Two posts hold up a chair's cloth back, one on each side, and the armrests end in them. Datum: the post's centre at the top of its base rail; z runs up the post, which leans back 5°.

- Base rail, 28 mm thick: a mortise right through it, 22.1 mm from side to side and 34.1 mm from front to back, corners 4 mm.
- A 4 mm screw crosses from the side at z −13.6.
- Armrest: a tenon 12 mm wide, 20 mm high and 18 mm long enters the front face. Its underside meets the face at z 135.9 and rises 6.5° inwards.
- Cloth sleeves, made for a 22 mm round, slide on from above and sit from z 192 to 338.
- Load at the sleeve's middle: 150 N rearward and about 280 N inward.
- Indoor use; 40,000 a year.

The foot has to be a bar and the top has to be round, so I start from a planed beech bar, 30 x 34 mm, and turn only its upper end. The sleeve gets a straight 22 mm round from z 184 to 353, with a 5 mm radius at the tip to lead the cloth on.

Below it the turned shoulder narrows to a 19 mm neck, the most stressed place. The two loads add up to 318 N, 87 mm above it: 318 x 87 / 673 mm³ = 41 MPa, against about 105 for beech.

At the armrest the bar keeps its full 30 mm, so 9 mm of wood stands on each side of the mortise, or 7 mm at the 4 mm high relief along its sill, and 15 mm behind it. The mortise is 24.5 mm high, since the tenon rises 2 mm on its way in. From there the sides taper to 22 mm at the foot, which is mitred flush with the rail's underside. A 2.8 mm pilot takes the side screw.

The model, in OpenSCAD:

```openscad
// Back post.

$fn = 96;

SEAT_Z = 768;  // top of the seat rails
CORNER_R = 4;
GLUE = 0.1;  // play of glued tenons
TAPER_R = 600;
RAIL_X = 250;
RAIL_SLOPE = 45;
FLANK_DOWN = 9;
ARM_X = 237;
BASE_W = 34;
BASE_H = 28;
RAKE = 5;  // the front post, under the armrest's other end, leans back alike, so that the base rail goes on both in one stroke
// back post: a tapered bar with a turned top
POST_FOOT = 22;
POST_W = 30;
POST_D = 22;
POST_NECK = 19;
POST_TOP_R = 5;
POST_DEEP = 34;  // front to back, down through the base rail
// above the base rail
POST_WAIST = 12;
POST_TAPER = 130;
POST_SHOULDER = 178;
POST_H = 358;
// its turned shoulder
DOME_D = 46;
DOME_H = 14;
DOME_R = 18;
ARM_T = 20;
// underside above the base rail, at the front post
ARM_RISE = 129;
ARM_SLOPE = 1.5;
// the armrest is let into the back post
ARM_TENON_W = 12;
ARM_MORTISE_R = 2.5;
ARM_TENON_L = 18;
ARM_MORTISE_DEEP = 19;
ARM_RELIEF = 4;
HINGE_Y = 152;
KNUCKLE_D = 9;
SHORT_LEAF = 29;
LEAF_MARGIN = 6;
SCREW_PITCH = 30;
SCREW_PILOT = 2.8;
CLOTH_T = 0.8;
CLOTH_GAP = 0.1;
EPS = 0.01;

BASE_Z = SEAT_Z + 2 * CLOTH_T + CLOTH_GAP;
POST_Z = BASE_Z + BASE_H;
HINGE_X = ARM_X + BASE_W / 2 + KNUCKLE_D / 2;
HINGE_Z = SEAT_Z - FLANK_DOWN + (HINGE_X - RAIL_X) * tan(RAIL_SLOPE) - KNUCKLE_D / 2 / cos(RAIL_SLOPE);
PINNED = (POST_Z - HINGE_Z - SHORT_LEAF + LEAF_MARGIN) / cos(RAKE);  // down each post to the hinge screw that pins it
POST_PITCH = 2 * HINGE_Y + SCREW_PITCH;  // from front post to back post
ARM_TILT = RAKE + ARM_SLOPE;  // between armrest and posts
ARM_SILL = ARM_RISE - POST_PITCH * sin(RAKE) + (POST_PITCH * cos(RAKE) - POST_DEEP / 2) * tan(ARM_TILT);  // up the back post to the armrest's underside

function arc(centre, r, from, to, steps) =
    [for (i = [0:steps]) let (a = from + (to - from) * i / steps) centre + r * [cos(a), sin(a)]];

// All that the lathe leaves.
module turning() {
    neck = POST_NECK / 2;
    rim = [DOME_D / 2, POST_SHOULDER - DOME_H];
    top = [neck, POST_SHOULDER];
    chord = top - rim;
    half = norm(chord) / 2;
    centre = (rim + top) / 2 + [-chord[1], chord[0]] / norm(chord) * sqrt(DOME_R * DOME_R - half * half);
    from = atan2(rim[1] - centre[1], rim[0] - centre[0]);
    to = atan2(top[1] - centre[1], top[0] - centre[0]);

    rotate_extrude()
        polygon(concat(
            [[0, -POST_H], [DOME_D / 2, -POST_H]],
            arc(centre, DOME_R, from, to, 20),
            [[neck, POST_SHOULDER + 2], [POST_D / 2, POST_SHOULDER + 6]],
            arc([POST_D / 2 - POST_TOP_R, POST_H - POST_TOP_R], POST_TOP_R, 0, 90, 24),
            [[0, POST_H]]
        ));
}

// One side of the bar from the front, before its top is turned and its foot mitred: [x, z], upwards.
function back_post_side() =
    let (
        bend = atan((POST_W - POST_FOOT) / 2 / (POST_TAPER - POST_WAIST)),
        run = TAPER_R * tan(bend / 2)
    )
    concat(
        [[POST_FOOT / 2, -BASE_H - 5]],
        arc([POST_FOOT / 2 + TAPER_R, POST_WAIST - run], TAPER_R, 180, 180 - bend, 4),
        arc([POST_W / 2 - TAPER_R, POST_TAPER + run], TAPER_R, -bend, 0, 4),
        [[POST_W / 2, POST_H]]
    );

module bar_section(p) {
    translate([0, 0, p[1]])
        linear_extrude(EPS)
            offset(r = CORNER_R)
                square([2 * (p[0] - CORNER_R), POST_DEEP - 2 * CORNER_R], center = true);
}

module bar() {
    side = back_post_side();
    for (i = [0:len(side) - 2])
        hull() {
            bar_section(side[i]);
            bar_section(side[i + 1]);
        }
}

// Taller than the tenon, which rises in it, so that its top shows above the armrest.
module arm_mortise() {
    height = ARM_T + ARM_TENON_L * tan(ARM_TILT) + ARM_MORTISE_R;
    translate([0, ARM_MORTISE_DEEP - POST_DEEP / 2, ARM_SILL])
        rotate([90, 0, 0])
            linear_extrude(ARM_MORTISE_DEEP + EPS) {
                translate([0, height / 2])
                    offset(r = ARM_MORTISE_R)
                        square([ARM_TENON_W + GLUE - 2 * ARM_MORTISE_R, height - 2 * ARM_MORTISE_R], center = true);
                // clears the corners, so that the tenon sits on the sill
                hull()
                    for (x = [-1, 1] * ARM_TENON_W / 2)
                        translate([x, ARM_RELIEF / 2])
                            circle(d = ARM_RELIEF);
            }
}

module below_foot() {
    translate([0, 0, -BASE_H / cos(RAKE)])
        rotate([RAKE, 0, 0])
            translate([-POST_DEEP, -POST_DEEP, -BASE_H])
                cube([2 * POST_DEEP, 2 * POST_DEEP, BASE_H]);
}

module pin_hole() {
    translate([0, 0, -PINNED])
        rotate([0, 90, 0])
            cylinder(d = SCREW_PILOT, h = 2 * POST_W, center = true);
}

difference() {
    intersection() {
        bar();
        turning();
    }
    below_foot();
    arm_mortise();
    pin_hole();
}
```
